Two of these rods guide a sprung support that moves up and down under a long screw. Each is held in a reamed 20 mm hole through the support, which is 30 mm thick there, and slides in a reamed 20 mm hole in a cast-iron bed. With the support up, the bed's hole begins 60 mm below its underside; the hole is 180 mm deep and open at the bottom. The support can sink until it touches the bed. Sloping cams push it down and also sideways, with 115 N on each rod, 75 mm above the mouth of the hole, at first contact, and 200 N at 20 mm when it is pressed down by 55 mm. Oil and some coolant are present. The yearly need is 120.

One rod needs two fits on the same nominal 20 mm: tight in the support and free in the bed. I turn it from C45 and grind the top 30 mm to 20.03 mm for the press fit and the rest to 19.96 mm, which leaves 0.04 mm to slide.

It is 190 mm long. With the support up, 30 mm is in the support, 60 mm is free and 100 mm is guided, five diameters, so that it doesn't jam under the side push. With the support down, its end stops 20 mm above the open end of the hole, and dirt falls out below.

Bending at the mouth is 115 × 75 / 785 = 11 MPa, so stiffness and guiding decide the diameter, not strength. Both ends have 1 mm chamfers, one to start the press fit and one to enter the bed.

CAD program (build123d, mm):

```python
"""Rest rod. Pressed into the rest from below; it slides in the bed. Origin: its top"""

from build123d import *

REST_BAR = (186, 30, 50)
REST_ROD = (20, 190)
LEAD_IN = 1


def polygon(*outlines, r=0):
    with BuildSketch() as sketch:
        for points in outlines:
            Polygon(*points, align=None)
        if r:
            fillet(sketch.vertices(), r)
    return sketch.sketch


def turned(points, mode=Mode.ADD):
    """Revolves an outline of (diameter, z) about z."""
    revolve(Plane.XZ * polygon([(d / 2, z) for d, z in points]).face(), Axis.Z, mode=mode)


ROD_PRESS, ROD_RUN = REST_ROD[0] + 0.03, REST_ROD[0] - 0.04


def revolved(points):
    with BuildPart() as piece:
        turned(points)
    return piece.part


long, seat = REST_ROD[1], REST_BAR[1]

result = revolved([(0, 0), (ROD_PRESS - 2 * LEAD_IN, 0), (ROD_PRESS, -LEAD_IN), (ROD_PRESS, -seat), (ROD_RUN, -seat), (ROD_RUN, LEAD_IN - long), (ROD_RUN - 2 * LEAD_IN, -long), (0, -long)])
```
